- Needed: the hood over a robot vacuum's bristle roller, which also carries the roller's drive. 50,000 a year.
- Origin on the floor below the roller's middle; x forward, y left, z up.
- Roller: 47 diameter, 150 long, axis along y at z 22, 1,100 rpm. It comes out downward; the hood stays.
- Left end: sintered bush 10 x 14, 10 long, from y 81 to 91. The belt, 5 wide, pulls at y 87.6 with about 10 N.
- Right end: bearing block 14 wide, top at z 29, in the end wall.
- Motor: 27.7 diameter, axis at x 44.3, z 36.4, face at y 79.7; collar 10, two M3 holes 16 apart. It must shift ±1 to tension the belt.
- Chassis: rim at z 22 round an opening 48.4 x 160, with a half-round notch on the left, 18.7 wide about the roller's axis, for a boss round the bush; screws at (31, 0), (−22, ±87).
- Bin mouth behind: 128 wide, z 34 to 47.
- Hair and grit.

Belt tension holds best if the motor and the roller's bush sit in the same piece, so the hood carries both. It is an ABS injection moulding with 2.2 mm walls. It is open below, where the roller leaves, and three slides form the outlet, the motor's seat and the bush's seat.

The chamber is 48.4 mm long in x, which leaves 0.7 mm before and behind the bristles. Its top is at z 50, and its front upper corner is rounded to 18 mm.

The bush sits in a boss outside the left wall. The belt runs from y 85.1 to 90.1, within the bush's length, so its pull doesn't tip the shaft. A lip at the inner end locates the bush and keeps dust off it. The motor's collar and screws pass through slots 2 mm longer than they are wide, which gives the 1 mm each way. Three flat ears take the screws.

CAD program (FreeCAD, mm):

```python
"""Brush housing."""

import math

import FreeCAD as App
import Part
from FreeCAD import Vector

WALL = 2.2
THIN = 2.0
DRAFT = 0.6
BLEND = 1.1
CLEAR = 3.2
SIDES = (1, -1)  # left, right
FLOOR_Z = 10.0
ROLLER_Z = 22.0
CHAMBER_X, CHAMBER_Y, CHAMBER_TOP = 24.2, 80.0, 50.0
BELT_SPAN = 46.6
BELT_RISE = 18.0
BELT_SLOT = 1.0
BUSH_Y = 81.0
BUSH = (10.0, 14.0, 10.0)
MOUTH_HALF, MOUTH_Z, MOUTH_TOP = 64.0, 34.0, 47.0

X, Y, Z = Vector(1, 0, 0), Vector(0, 1, 0), Vector(0, 0, 1)


def polar(r, angle, about=(0, 0)):
    a = math.radians(angle)
    return about[0] + r * math.cos(a), about[1] + r * math.sin(a)


def both(*spots):
    """Each spot on the left and on the right."""
    return [(x, side * y) for x, y in spots for side in SIDES]


HOUSING_SCREWS = [(31, 0), *both((-22, 87))]
ROLLER_MOTOR = polar(BELT_SPAN, BELT_RISE, (0, ROLLER_Z))


def oval(length, width, at=(0, 0), angle=0):
    r = width / 2
    h = length / 2 - r
    curves = [
        Part.LineSegment(Vector(-h, -r, 0), Vector(h, -r, 0)),
        Part.Arc(Vector(h, -r, 0), Vector(h + r, 0, 0), Vector(h, r, 0)),
        Part.LineSegment(Vector(h, r, 0), Vector(-h, r, 0)),
        Part.Arc(Vector(-h, r, 0), Vector(-h - r, 0, 0), Vector(-h, -r, 0)),
    ]
    face = Part.Face(Part.Wire([c.toShape() for c in curves]))
    face.Placement = App.Placement(Vector(at[0], at[1], 0), App.Rotation(Z, angle))
    return face


def drafted_block(x0, x1, y0, y1, z0, z1):
    """A block with the given size at z0, narrowing by the draft up to z1."""
    d = (z1 - z0) * math.tan(math.radians(DRAFT))
    # a wedge narrows along y, so it is made lying down and then stood up
    wedge = Part.makeWedge(x0, z0, -y1, -y1 + d, x0 + d, x1, z1, -y0, -y0 - d, x1 - d)
    return wedge.rotated(Vector(), X, 90)


EAR_Z = ROLLER_Z + THIN


def bush_seat():
    """The bush is pressed in up to a lip, which keeps dust off it."""
    r, end = BUSH[1] / 2 - 0.03, BUSH_Y + BUSH[2] - 0.4
    points = [(0, CHAMBER_Y - 1), (r - 1.5, CHAMBER_Y - 1), (r - 1.5, BUSH_Y), (r, BUSH_Y), (r, end - 0.4),
              (r + 0.4, end), (r + 0.4, end + 1), (0, end + 1), (0, CHAMBER_Y - 1)]
    face = Part.Face(Part.makePolygon([Vector(u, y, ROLLER_Z) for u, y in points]))
    return face.revolve(Vector(0, 0, ROLLER_Z), Y, 360)


def housing_openings():
    """The air's outlet, and the slots in which the motor slides to tighten the belt."""
    x, z = ROLLER_MOTOR
    outlet = Part.makeBox(81 - CHAMBER_X, 2 * MOUTH_HALF, MOUTH_TOP - MOUTH_Z, Vector(-80, -MOUTH_HALF, MOUTH_Z))
    outlet = outlet.makeFillet(2, [e for e in outlet.Edges if e.BoundBox.XLength > 1])
    slots = []
    for d, rise in ((10.2, 0), (CLEAR, -8), (CLEAR, 8)):
        face = oval(d + 2 * BELT_SLOT, d, (x, z + rise)).rotated(Vector(), X, 90)
        slots.append(face.translated(Vector(0, CHAMBER_Y - 1, 0)).extrude(Vector(0, 4, 0)))
    return [outlet, *slots]


ROLLER_MOTOR_SIZE = (27.7, 37.8)


def hood(more):
    x, top = CHAMBER_X + more, CHAMBER_TOP + more
    side = Part.makeBox(x + 40, 200, top - ROLLER_Z + 1, Vector(-40, -100, ROLLER_Z - 1))
    corner = [e for e in side.Edges if e.CenterOfMass.x > x - 0.01 and e.CenterOfMass.z > top - 0.01]
    side = side.makeFillet(18 + more, corner)
    plan = drafted_block(-x, x, -CHAMBER_Y - more, CHAMBER_Y + more, ROLLER_Z, top)
    return plan.common(side)


x, z = ROLLER_MOTOR

# for the motor, with a flat seat
outline = [(5, ROLLER_Z), (x + 15, ROLLER_Z), (x + 14.7, z + 8), (x + 8, z + 14.8), (5, z + 14.8), (5, ROLLER_Z)]
plate = Part.Face(Part.makePolygon([Vector(u, CHAMBER_Y - 1, v) for u, v in outline])).extrude(Vector(0, 4, 0))
plate = plate.common(drafted_block(0, 70, CHAMBER_Y - 0.2, CHAMBER_Y + WALL + 0.15, ROLLER_Z, z + 16))
seat = Part.makeCylinder((ROLLER_MOTOR_SIZE[0] - 1) / 2, 1.3, Vector(x, CHAMBER_Y - 0.3, z), Y)

ears = [oval(16, 8, (HOUSING_SCREWS[0][0] - 4, 0))]
ears += [oval(16, 8, (u, v * (1 - 4 / abs(v))), 90) for u, v in HOUSING_SCREWS[1:]]
ears = [ear.translated(Vector(0, 0, ROLLER_Z)).extrude(Vector(0, 0, THIN)) for ear in ears]

# the pulley's bearing
boss_start, boss_end = CHAMBER_Y - 0.5, BUSH_Y + BUSH[2] - 0.4
boss = Part.makeCylinder(BUSH[1] / 2 + WALL, boss_end - boss_start, Vector(0, boss_start, ROLLER_Z), Y)

housing = hood(WALL).multiFuse([plate, seat, *ears, boss]).removeSplitter()
housing = housing.cut(hood(0)).removeSplitter()

# the inside corners of the chamber, without the lengthwise edges of its round side
corners = []
for edge in housing.Edges:
    p = edge.CenterOfMass
    inside = abs(p.x) < CHAMBER_X and abs(p.y) < CHAMBER_Y and p.z > ROLLER_Z + 1
    if inside and (p.x < 0 or abs(p.y) > 1):
        corners.append(edge)
housing = housing.makeFillet(BLEND, corners)

# the room of the idler block
idler_room = Part.makeBox(14.2, 4.5, ROLLER_Z + 7 - FLOOR_Z, Vector(-7.1, -CHAMBER_Y - 3.5, FLOOR_Z))
housing = housing.cut(idler_room).cut(bush_seat())

# the chamber goes on below the hood, widening downwards
wider = (ROLLER_Z - FLOOR_Z) * math.tan(math.radians(DRAFT))
below_x, below_y = CHAMBER_X + wider, CHAMBER_Y + wider
housing = housing.cut(drafted_block(-below_x, below_x, -below_y, below_y, FLOOR_Z, ROLLER_Z))

holes = [Part.makeCylinder(CLEAR / 2, EAR_Z - ROLLER_Z, Vector(u, v, ROLLER_Z)) for u, v in HOUSING_SCREWS]
housing = housing.cut(holes + housing_openings())

result = housing.removeSplitter()
Part.show(result)
```
